Job: hold the upper end of the gas spring that helps to fold up a rider's footboard. The spring pulls with 300 N, straight down when the board is folded and turned 8 degrees rearward when it is down.

Heights are from the floor, sideways distances to the left of the machine's middle, and depths rearward from the frame's rear plate.

- Plate: ends at 350 high. Two M6 screws come through it from the front, 207 left, at 230 and 275 high.
- Spring eye: 480 high, 19 deep, centred 246.2 left, on a shoulder screw with an M6 thread. A 5.2 mm nut sits between shoulder and bracket.
- Folded board: its panel starts 34 deep, and its side flange begins 235 left and ends at 468 high.
- Water tank: stands above the plate, from 350 high, with its rear wall 2 deep.

Wet surroundings; 200 a year.

The eye sits 130 mm above the plate that must hold it, so the bracket is an angle with a tall arm. One piece of 5 mm S235 is laser-cut, bent once and painted. Its three holes are tapped M6, because nobody can reach a nut behind the folded board.

The foot is 38 wide and 129 high and ends 5 mm below the plate's top. The arm stands 228 to 233 left, is 17 mm wide above the foot and reaches 490.

The spring pulls 15.7 mm beside the arm's middle. That bends it with 4.7 N·m over 71 mm³, or 66 MPa. The slanted pull and the direct load bring the sum to about 93, two fifths of the yield point. Stiffness is the weaker side: the arm leans about 1 mm toward the board's flange, and the gap there is only 2.

The part in CadQuery (millimetres):

```python
"""Strut bracket. x points right from the machine's middle, so left is negative; y points forward, with the frame plate's rear face at y = 114; z is the height from the floor."""

import cadquery as cq

CHASSIS_Z = 350
TAIL_Y = 114
STEP_T = 5
STRUT_HEAD = (95, 480)
STRUT_BRACKET_X = -233
STRUT_BOLTS = [(-207, 230), (-207, 275)]

x, (y, z), foot = STRUT_BRACKET_X, STRUT_HEAD, STRUT_BOLTS[0][1] - 14

# bent sheet, with an inner bend radius of STEP_T
angle = (
    cq.Workplane("XY", origin=(0, 0, foot))
    .moveTo(x + 38, TAIL_Y)
    .lineTo(x + 2 * STEP_T, TAIL_Y)
    .tangentArcPoint((x, TAIL_Y - 2 * STEP_T), relative=False)
    .lineTo(x, y - 9)
    .lineTo(x + STEP_T, y - 9)
    .lineTo(x + STEP_T, TAIL_Y - 2 * STEP_T)
    .tangentArcPoint((x + 2 * STEP_T, TAIL_Y - STEP_T), relative=False)
    .lineTo(x + 38, TAIL_Y - STEP_T)
    .close()
    .extrude(CHASSIS_Z - 5 - foot)
)

# upright strip with the strut's hole
strip = (
    cq.Workplane("YZ", origin=(x, 0, 0))
    .moveTo(y - 9, foot)
    .rect(17, z + 10 - foot, centered=False)
    .moveTo(y, z)
    .circle(6 / 2)
    .extrude(STEP_T)
    .edges("|X and >Z")
    .fillet(6)
)

bolts = (
    cq.Workplane("XZ", origin=(0, TAIL_Y, 0))
    .pushPoints(STRUT_BOLTS)
    .circle(6 / 2)
    .extrude(STEP_T)
)

result = angle.union(strip).cut(bolts)
```
